A small video camera sits in the nose of an aircraft between two upright plates. This is the left one. Positions are in mm aft of the camera's pivot and above the deck.

- Pivot at (0, 12.5). The camera's flat side lies against the plate; its case reaches 5 ahead of the pivot, 6 behind it, and 9.5 above and below.
- An M2 screw enters the camera at the pivot from outside. Its head, 3.5 across and 1.3 high, sits on a spring washer 5 across and 0.5 high, pressing with 12 N. Neither may stand proud.
- The pilot tilts the camera by hand, from level to 40 degrees up; the plate must stop it at both ends.
- The deck has slots at 3 and 14; the plate above, 25 higher, has one at 15. Each is 5.2 x 3.2, through 1.9 of metal.
- Outdoors, with knocks; 10,000 a year.

Tabs, stops and a sunk screw seat on one small piece call for moulding. Glass-filled nylon, PA6-GF30, is stiff enough to stay flat under the spring and tough enough for a nose.

The slots set the thickness at 3 mm. Three rounded tabs, 5 mm long, locate the plate between the decks. They reach 1.7 mm into the 1.9 mm metal, so they never stand through.

Head and washer together need 1.3 + 0.5 = 1.8 mm, and the well is that deep. It leaves a 1.2 mm floor for the spring to press on the camera. A shallower recess, 0.8 mm deep, surrounds it.

Two pegs, 2 mm across and 1.2 mm high, stand on the inner face. One meets the back of the case when it is level, the other its front at 40 degrees.

The mould parts at the plate's middle plane, with 1 degree of draft on the edges each way. A window behind the camera saves material.

The part in CadQuery (millimetres):

```python
"""Left camera plate. Parted at its middle plane; +z is the outside."""

import cadquery as cq

PLATE_T = 1.9
CHEEK_T = 3
DRAFT, SHUT_OFF = 1, 3  # degrees of draft: the first on the outer edges and the window, the second on the walls of the recess and the screw well
STANDOFF_L = 25
M2_HOLE = 2.2
LEAD_IN = 0.3
CAMERA_Z = 12.5
CAMERA_FRONT, CAMERA_BACK = 5, 6
CAMERA_MOST = 40
CHEEK_EDGE = [(0, STANDOFF_L, 2), (-15, 12, 4), (-5.5, 0, 1), (20, 0, 0.5), (15, 7, 5), (15, 18, 5), (20, STANDOFF_L, 0.5)]
CHEEK_RECESS, RECESS_DEPTH = [(-12, 12, 0.6), (1, 18.5, 0.6), (5.8, 12.5, 0.6), (4.5, 6, 0.6), (-4.3, 2.2, 0.6)], 0.8
SCREW_WELL, WELL_DEPTH = [(-6.5, 12, 0.5), (0.5, 16.7, 0.5), (4.3, 12.5, 0.5), (-0.5, 8.3, 0.5)], 1.8  # takes the camera screw's head flush
CHEEK_WINDOW = [(7.5, 7.5, 1.5), (12.5, 7.5, 1.5), (12.5, 15, 4), (10, 20, 1.2), (7.5, 15, 4)]
TAB_L = 5
TAB_SHORT = 0.2
LOW_TABS, HIGH_TAB = (3, 14), 15
STOP_D, STOP_H, STOP_DROP = 2, 1.2, 7  # pegs inside the plates meet the camera's back when it is level, and its front at full tilt


def outline(corners):
    """A sketch through corners (x, y, radius)."""
    points = [c[:2] for c in corners]
    sketch = cq.Sketch().polygon(points + points[:1])
    for x, y, radius in corners:
        sketch = sketch.vertices(cq.NearestToPointSelector((x, y, 0))).fillet(radius).reset()
    return sketch


TABS = [(y, 0, -1) for y in LOW_TABS] + [(HIGH_TAB, STANDOFF_L, 1)]
STOPS = [
    (cq.Location((0, CAMERA_Z, 0), (0, 0, 1), -tilt) * cq.Location((aft, -STOP_DROP, 0))).toTuple()[0]
    for aft, tilt in ((CAMERA_BACK + STOP_D / 2, 0), (-CAMERA_FRONT - STOP_D / 2, CAMERA_MOST))
]


def cheek_pocket(corners, depth):
    return (
        cq.Workplane("XY", origin=(0, 0, CHEEK_T / 2))
        .placeSketch(outline(corners))
        .extrude(-depth, taper=SHUT_OFF)
    )


plate = cq.Workplane("XY").placeSketch(outline(CHEEK_EDGE)).extrude(CHEEK_T / 2, both=True, taper=DRAFT)
for y, z, way in TABS:
    tab = (
        cq.Workplane(cq.Plane((y, z - way * LEAD_IN, 0), (1, 0, 0), (0, way, 0)))
        .slot2D(TAB_L, CHEEK_T)
        .extrude(LEAD_IN + PLATE_T - TAB_SHORT)
    )
    plate = plate.union(tab)
plate = plate.edges("<Y or >Y").chamfer(LEAD_IN)

window = cq.Workplane("XY").placeSketch(outline(CHEEK_WINDOW)).extrude(CHEEK_T / 2, both=True, taper=-DRAFT)
camera_hole = cq.Workplane("XY", origin=(0, CAMERA_Z, 0)).circle(M2_HOLE / 2).extrude(CHEEK_T, both=True)
stops = cq.Workplane("XY", origin=(0, 0, -CHEEK_T / 2)).pushPoints(STOPS).circle(STOP_D / 2).extrude(-STOP_H)

plate = (
    plate.cut(cheek_pocket(CHEEK_RECESS, RECESS_DEPTH))
    .cut(cheek_pocket(SCREW_WELL, WELL_DEPTH))
    .cut(window)
    .cut(camera_hole)
    .union(stops)
)

result = plate
```
